This piece holds stator and front bearing of a 31 kg servo motor, bolts it to a robot and sheds about 370 W. Millimetres run back from the robot's face; heights count from the shaft.

- Robot: 240 square pad, 230 pilot recess, four M12 on a 265 circle at the corners. Ahead lies a well 165 wide, 30 deep.
- Front bearing: steel liner, 118 outside, −3.5 to 23.
- Bearing cap: 118 spigot, joint at −11, four M5 on 134, on the diagonals.
- Stator: 212 stack, 42 to 107, shrunk in; end turns within 205, from 17 to 132. An M8 dog-point screw at 100, on top, enters its keyway.
- Rear bracket: 212 spigot, 8 deep, joint at 136.5, four M6 on 236, 12.5° anticlockwise of the diagonals from behind.
- Power box, height 120: M4 at 97.5 (16 left, from behind) and 129.5 (16 right); six leads enter between, at 118, in a tube 20 outside. Inside the box, an M4 earth screw at 104 (9 right).
- Two M8 lifting eyes, collars 15 wide.

Peak bearing load is 15.2 kN. We need 400 yearly.

One piece should join bearing, stator and robot, so I sand cast it in A356 with flange, hub and fins together. At 400 a year a permanent mould of this size doesn't pay.

The pattern draws along the shaft with 1° of draft. The fins therefore grow from 3.5 mm at the back to 7.8 mm at the flange, toward the cooler robot. Away from the screw holes, at least 8.5 mm of wall backs the shrunk stack.

The bearing hub stands out on both sides of the front wall and uses the robot's well. Ribs in the front recess brace it. Pilot and liner seat are turned in one chucking, so the front bearing runs true to the robot. The rear bearing's bracket is centred in the stator seat, which is turned from the back and must be trued to the pilot.

The bracket's lugs clear the M12 heads. On the diagonals, lugs reaching 126 mm out would cover the 30 mm spot faces, which begin at 117.5 mm.

The sides are milled to 240 mm square. Lifting pads on top carry four M8 holes, for eyes on either diagonal.

The part in CadQuery (millimetres):

```python
"""Housing."""

import math
import cadquery as cq

PITCH = {2.5: 0.45, 3: 0.5, 4: 0.7, 5: 0.8, 6: 1, 8: 1.25}
TAP_DRILL = {2.5: 2.05, 3: 2.5, 4: 3.3, 5: 4.2, 6: 5, 8: 6.8}
DRILL_POINT = 140
DRAFT = 1
STOCK = 2.5  # on the machined faces of sand castings
LEAD_IN = 0.5
FLANGE, FLANGE_T, CORNER_D = 240, 11.5, 300
AXIS_H = FLANGE / 2
BOSS_END, BOSS_FOOT_W, BOSS_TOP_W = 17, 42, 35
BOLT_CIRCLE, BOLT_HOLE, BOLT_SPOT_D, BOLT_SPOT_X = 265, 15, 30, 15.5
PILOT_D, PILOT_H = 230, 3  # j6 spigot of IEC 60072-1 FF265
RECESS_D, RECESS_X, RECESS_RIBS, RECESS_RIB_T = 210, 4, 8, 7
BODY_D, BODY_END = 228, 136.5
FIN_T, FIN_STEP, FIN_ROOT_R, FIN_BLEND = 3.5, 7.5, 2, 0.8
FIN_SIDES = (0, 180, 270)
CORNER_FIN_R, SHORT_FIN_R = 130, 123.5
SIDE_STOCK = 1.5
LUG_W, LUG_R, LUG_ANGLE, LUG_CIRCLE = 16, 126, 57.5, 236
LUG_THREAD, LUG_SPARE = 10, 2  # drilled two pitches deeper, to stop short of a lifting hole
LIFT_Y, LIFT_W, LIFT_H, LIFT_X = 65, 19, 110.5, (32.5, 118.5)
EYE_SEAT_D, BLANK_SEAT_D, LIFT_SEAT_H, LIFT_THREAD = 16, 20, 109.5, 15
SADDLE_W, SADDLE_LEAN = 44, 22  # the flat strip that carries the power box
WALL_X, ROOM_D, ROOM_X = 12, 209, 16  # front wall and room for the end turns
HUB_X, HUB_NOSE_D, HUB_END, HUB_D, CAST_FILLET = -11, 146, 29, 130, 4  # the bearing hub stands out on both sides of the wall
THROAT_D = 98
LEAD_HOLE_D, LEAD_HOLE_X = 19.5, 118
EARTH_AT = (104, 9)
EARTH_THREAD = 9
LOCK_X = 100
LOCK_D = 8
FRONT_X, FRONT_WIDTH, FRONT_LINER = -4, 27, 118
BEARING_END = FRONT_X + FRONT_WIDTH
RETAINER_CIRCLE = 134
RETAINER_THREAD = 11
STATOR_D = 212
STACK_X = 42
BOX_X = 113.5
BOX_SCREW = 16
BOX_THREAD = 9


def slope(length, angle=DRAFT):
    return length * math.tan(math.radians(angle))


def across(x):
    """The plane square to the shaft at x; it faces away from the robot."""
    return cq.Workplane("YZ", origin=(x, 0, 0))


def level(z):
    return cq.Workplane("XY", origin=(0, 0, z))


def turned(*points):
    """A body turned about the shaft, from (x, diameter) or (x, diameter, corner radius)."""
    section = cq.Sketch().polygon([(p[0], p[1] / 2) for p in (*points, points[0])])
    for x, d, radius in (p for p in points if len(p) == 3):
        corner = cq.selectors.NearestToPointSelector((x, d / 2, 0))
        section = section.reset().vertices(corner).fillet(radius)
    return cq.Workplane("XY").placeSketch(section.reset()).revolve(360, (0, 0, 0), (1, 0, 0))


def drill_depth(size, thread, spare=3):
    return thread + spare * PITCH[size]


def tapped(size, thread, spare=3):
    """A blind hole below the origin, with the drill's point."""
    r, depth = TAP_DRILL[size] / 2, drill_depth(size, thread, spare)
    return (
        cq.Workplane("XZ")
        .polyline([
            (0, 0), (size / 2, 0), (size / 2, -thread), (r, -thread),
            (r, -depth), (0, -depth - slope(r, 90 - DRILL_POINT / 2)),
        ])
        .close()
        .revolve(360, (0, 0, 0), (0, 1, 0))
        .val()
    )


def at_points(places, hole):
    return places.eachpoint(lambda loc: hole.moved(loc), True)


def finned_section(x, blend=0):
    """The housing's outline as cast; everything thickens toward the flange by the draft, and blends into it."""
    grow = slope(BODY_END - x) + blend
    half = FLANGE / 2 + SIDE_STOCK + grow
    fins = [(side + k * FIN_STEP, CORNER_D / 2) for side in FIN_SIDES for k in range(-3, 4)]
    fins += [(side + 4 * FIN_STEP, CORNER_FIN_R) for side in FIN_SIDES]
    fins += [(90 + way * k * FIN_STEP, tip) for way in (1, -1) for k, tip in ((2, CORNER_D / 2), (3, SHORT_FIN_R))]
    spokes = [(angle, tip, FIN_T) for angle, tip in fins]
    spokes += [(LUG_ANGLE + 90 * k, LUG_R, LUG_W) for k in (1, 2, 3)]  # the fourth lug lies within a lifting pad

    # a thin slice, whose front face gives the outline
    section = across(x).circle(BODY_D / 2 + grow).extrude(1)
    for angle, tip, width in spokes:
        section = section.union(
            across(x)
            .transformed(rotate=(0, 0, angle))
            .rect(tip + grow, width + 2 * grow, centered=(False, True))
            .extrude(1)
        )
    for y in (LIFT_Y, -LIFT_Y):
        section = section.union(
            across(x).center(y, (LIFT_H + grow) / 2).rect(LIFT_W + 2 * grow, LIFT_H + grow).extrude(1)
        )
    flank = [(SADDLE_W / 2 + grow + slope(z - AXIS_H, SADDLE_LEAN), z) for z in (STATOR_D / 2, CORNER_D / 2)]
    section = section.union(across(x).polyline(flank + [(-y, z) for y, z in flank[::-1]]).close().extrude(1))
    section = section.intersect(across(x).rect(2 * half, 2 * half).extrude(1))

    outline = cq.Face.makeFromWires(section.faces("<X").val().outerWire())
    roots = [v for v in outline.Vertices() if abs(math.hypot(v.Y, v.Z) - BODY_D / 2 - grow) < 0.01 and abs(v.Z) > 0.01]
    return outline.fillet2D(FIN_ROOT_R - blend, roots).outerWire()


def housing_casting():
    side = FLANGE + 2 * (SIDE_STOCK + slope(BODY_END - FLANGE_T) + FIN_BLEND + 0.2)
    hub, nose, back, mouth = HUB_X - STOCK, -PILOT_H - STOCK, BODY_END + STOCK, STATOR_D - 2 * STOCK
    outlines = [finned_section(FLANGE_T, FIN_BLEND), finned_section(FLANGE_T + FIN_BLEND), finned_section(back)]
    casting = cq.Workplane(obj=cq.Solid.makeLoft(outlines, True))
    # flange and corner bosses
    casting = casting.union(
        cq.Workplane("ZY", origin=(FLANGE_T, 0, 0)).rect(side, side).extrude(FLANGE_T + STOCK, taper=DRAFT)
    )
    for turn in (45, 135):
        casting = casting.union(
            across(FLANGE_T)
            .transformed(rotate=(0, 0, turn))
            .rect(CORNER_D + 2, BOSS_FOOT_W)
            .workplane(offset=BOSS_END - FLANGE_T)
            .rect(CORNER_D + 2, BOSS_TOP_W)
            .loft(ruled=True)
        )
    casting = casting.cut(turned(
        (nose, CORNER_D - 2 * slope(FLANGE_T - nose)), (FLANGE_T, CORNER_D), (back, CORNER_D - 2 * slope(back - FLANGE_T)),
        (back, 2 * CORNER_D), (nose, 2 * CORNER_D),
    ))
    # pilot, with a ribbed recess round the bearing hub
    casting = casting.union(turned((nose, 0), (nose, PILOT_D + 2 * STOCK), (0, PILOT_D + 2 * STOCK + 2), (0, 0)))
    casting = casting.cut(turned((nose, 0), (nose, RECESS_D), (RECESS_X, RECESS_D - 2, CAST_FILLET), (RECESS_X, 0)))
    casting = casting.union(
        cq.Workplane("ZY", origin=(RECESS_X + 1, 0, 0))
        .polarArray((HUB_NOSE_D + RECESS_D) / 4, 0, 360, RECESS_RIBS)
        .rect((RECESS_D - HUB_NOSE_D) / 2 + 8, RECESS_RIB_T)
        .extrude(RECESS_X + 1 - nose, taper=3 * DRAFT)
    )
    boss = HUB_NOSE_D + 2 * STOCK
    casting = casting.union(turned(
        (hub, 0), (hub, boss - 1), (RECESS_X, boss, CAST_FILLET), (RECESS_X, boss + 4 * CAST_FILLET),
        (FLANGE_T, boss + 4 * CAST_FILLET), (FLANGE_T, 0),
    ))
    # the room inside, round the hub
    seat, throat = FRONT_LINER - 2 * STOCK, THROAT_D - 2 * STOCK
    return casting.cut(turned(
        (back, 0), (back, mouth), (WALL_X, mouth - 2 * slope(back - WALL_X), CAST_FILLET), (WALL_X, HUB_D + 1, CAST_FILLET),
        (HUB_END, HUB_D, 2), (HUB_END, throat), (FLANGE_T, throat - 1), (FLANGE_T, seat - 1.5, 3), (hub, seat), (hub, 0),
    ))


HUB_FACES = [(HUB_X, HUB_NOSE_D - 2 * LEAD_IN), (HUB_X + LEAD_IN, HUB_NOSE_D), (-PILOT_H, HUB_NOSE_D)]
PILOT_FACES = [(-PILOT_H, PILOT_D - 2 * LEAD_IN), (LEAD_IN - PILOT_H, PILOT_D), (0, PILOT_D), (0, CORNER_D + 2)]
STATOR_SEAT = [(BODY_END, STATOR_D + 2), (BODY_END - 2, STATOR_D), (STACK_X, STATOR_D), (STACK_X, ROOM_D), (ROOM_X, ROOM_D), (ROOM_X, ROOM_D - 8)]
LINER_SEAT = [(HUB_X, FRONT_LINER + 2), (HUB_X + 1.5, FRONT_LINER), (BEARING_END, FRONT_LINER), (BEARING_END, THROAT_D), (HUB_END + 1, THROAT_D)]
EYE_HOLES, BLANK_HOLES = ([(LIFT_X[0], -y), (LIFT_X[1], y)] for y in (LIFT_Y, -LIFT_Y))
LIFT_SEATS = [(EYE_HOLES, EYE_SEAT_D), (BLANK_HOLES, BLANK_SEAT_D)]
BOX_SCREWS = [(BOX_X - BOX_SCREW, -BOX_SCREW), (BOX_X + BOX_SCREW, BOX_SCREW)]

housing = housing_casting()
# the four sides are milled square
front = HUB_X - 2 * STOCK
housing = housing.intersect(across(front).rect(FLANGE, FLANGE).extrude(BODY_END - front))
# hub face, pilot, flange face and the seats of liner and stator
housing = housing.cut(turned((HUB_X, 0), *HUB_FACES, *PILOT_FACES, (front, CORNER_D + 2), (front, 0)))
housing = housing.cut(turned(*LINER_SEAT, (HUB_END + 1, 0), (HUB_X, 0)))
housing = housing.cut(turned(*STATOR_SEAT, (BODY_END, ROOM_D - 8)))
# mounting holes
housing = housing.cut(
    across(BOLT_SPOT_X)
    .polarArray(BOLT_CIRCLE / 2, 45, 360, 4)
    .circle(BOLT_SPOT_D / 2)
    .extrude(BOSS_END - BOLT_SPOT_X + 1)
)
housing = housing.cut(
    across(0).polarArray(BOLT_CIRCLE / 2, 45, 360, 4).circle(BOLT_HOLE / 2).extrude(BOSS_END)
)
# screws of the bearing retainer and of the rear bracket
retainer_screws = cq.Workplane("ZY", origin=(HUB_X, 0, 0)).polarArray(RETAINER_CIRCLE / 2, 45, 360, 4)
housing = housing.cut(at_points(retainer_screws, tapped(5, RETAINER_THREAD)))
bracket_screws = across(BODY_END).polarArray(LUG_CIRCLE / 2, LUG_ANGLE, 360, 4)
housing = housing.cut(at_points(bracket_screws, tapped(6, LUG_THREAD, LUG_SPARE)))
# lifting holes
for holes, seat in LIFT_SEATS:
    places = level(LIFT_SEAT_H).pushPoints(holes)
    housing = housing.cut(places.circle(seat / 2).extrude(AXIS_H - LIFT_SEAT_H))
    housing = housing.cut(at_points(level(LIFT_SEAT_H).pushPoints(holes), tapped(8, LIFT_THREAD)))
# lead hole, stator screw, earth screw and power box screws
housing = housing.cut(
    level(AXIS_H).center(LOCK_X, 0).circle(LOCK_D / 2).extrude(-(AXIS_H - STATOR_D / 2 + 1))
)
housing = housing.cut(
    level(AXIS_H).center(LEAD_HOLE_X, 0).circle(LEAD_HOLE_D / 2).extrude(-(AXIS_H - STATOR_D / 2 + 2))
)
housing = housing.cut(at_points(level(AXIS_H).pushPoints([EARTH_AT]), tapped(4, EARTH_THREAD)))
housing = housing.cut(at_points(level(AXIS_H).pushPoints(BOX_SCREWS), tapped(4, BOX_THREAD)))

result = housing
```
